This half axle drives one wheel of a sewer robot; distances count outward from the hull's middle plane. A coupling sleeve (0 to 29 mm) and a chain sprocket (30 to 40), both with a 15 mm bore and a 5 mm keyway, pass up to 40 Nm. Two 20 × 32 × 7 bearings at 44 to 51 and 60 to 67, seated against housing shoulders that face apart, must hold the axle both ways; two 25 × 32 × 5 lip seals fill 71 to 81.5, and the housing ends at 82. The axle enters from outside, with the seals and the outer bearing already fitted. The wheel has a 20 mm bore, seats at 89 inside a 74 mm recess, takes three M5 screws on a 40 mm circle, and loads the axle with up to 700 N, at most 99 out, in wet grit. We need 80 a year.

Torque, a wheel overhung beyond the seals, and fitting from outside set the shape: diameters grow outward, from 15 to 20 to 25 mm, and end in a 52 mm flange for the wheel. I turn it from 420 stainless, which resists sewage and can be hardened, then grind the bearing seats and the seal land.

One keyseat from 7 to 39 mm serves both sleeve and sprocket. At 40 Nm the 12 mm core left under it sees about 118 MPa in torsion. The wheel's 700 N, 35.5 mm beyond the middle of the outer bearing, bend the 20 mm section with 25 Nm, or 32 MPa.

A shoulder at 67 stops the axle inward, and a circlip behind the inner bearing stops it outward. From that shoulder a ramp rises from 22 to 25 mm and opens the seal lips as the axle goes in. The flange starts at 83, 1 mm clear of the housing, and is 6 mm thick for the M5 threads. A short 20 mm spigot centres the wheel.

The part in CadQuery (millimetres):

```python
"""Rear axle."""

import cadquery as cq

SLIP = 0.05
EDGE = 0.5
WHEEL_SCREW_R = 20
REAR_PHASE = 40
AXLE_BEARING = (20, 32, 7)
AXLE_BEARING_Y = (44, 60)
HUB_Y = (83, 89)
AXLE_SHOULDER, AXLE_LAND, AXLE_LAND_Y = 22, 25, 70.5  # DIN 3760: a ramp from the bearing's shoulder opens the seals' lips
STUB_D = 15
SPROCKET_END = 40
REAR_KEY = (7, 39)

UP = (0, 0, 1)
AFT = (1, 0, 0)

start = 0.5
bore, _, width = AXLE_BEARING

stub_r = (STUB_D - 0.02) / 2
seat_r = bore / 2
hub_r = 52 / 2
spigot_r = (bore - SLIP) / 2
shoulder_z = AXLE_BEARING_Y[1] + width
end = HUB_Y[1] + 4

# The half section (radius, z), its square outer corners chamfered
outline = [
    (0, start),
    (stub_r - EDGE, start),
    (stub_r, start + EDGE),
    (stub_r, SPROCKET_END),
    (seat_r - EDGE, SPROCKET_END),
    (seat_r, SPROCKET_END + EDGE),
    (seat_r, shoulder_z),
    (AXLE_SHOULDER / 2, shoulder_z),
    (AXLE_LAND / 2, AXLE_LAND_Y),
    (AXLE_LAND / 2, HUB_Y[0]),
    (hub_r - EDGE, HUB_Y[0]),
    (hub_r, HUB_Y[0] + EDGE),
    (hub_r, HUB_Y[1] - EDGE),
    (hub_r - EDGE, HUB_Y[1]),
    (spigot_r, HUB_Y[1]),
    (spigot_r, end - EDGE),
    (spigot_r - EDGE, end),
    (0, end),
]
part = cq.Workplane("XZ").polyline(outline).close().revolve(360, (0, 0, 0), (0, 1, 0))

groove = (
    cq.Workplane("XY", origin=(0, 0, AXLE_BEARING_Y[0] - 1.3))
    .circle(bore / 2 + 1)
    .circle(19 / 2)
    .extrude(1.3)
)  # DIN 471
part = part.cut(groove)

# The DIN 6885 keyseat on the +x side
keyseat = (
    cq.Workplane(cq.Plane(origin=(STUB_D / 2 - 3, 0, sum(REAR_KEY) / 2), xDir=UP, normal=AFT))
    .slot2D(REAR_KEY[1] - REAR_KEY[0], 5)
    .extrude(4)
)
part = part.cut(keyseat)

wheel_screws = (
    cq.Workplane("XY", origin=(0, 0, HUB_Y[0]))
    .polarArray(WHEEL_SCREW_R, REAR_PHASE, 360, 3)
    .circle(5 / 2)
    .extrude(HUB_Y[1] - HUB_Y[0])
)
part = part.cut(wheel_screws)

result = part
```
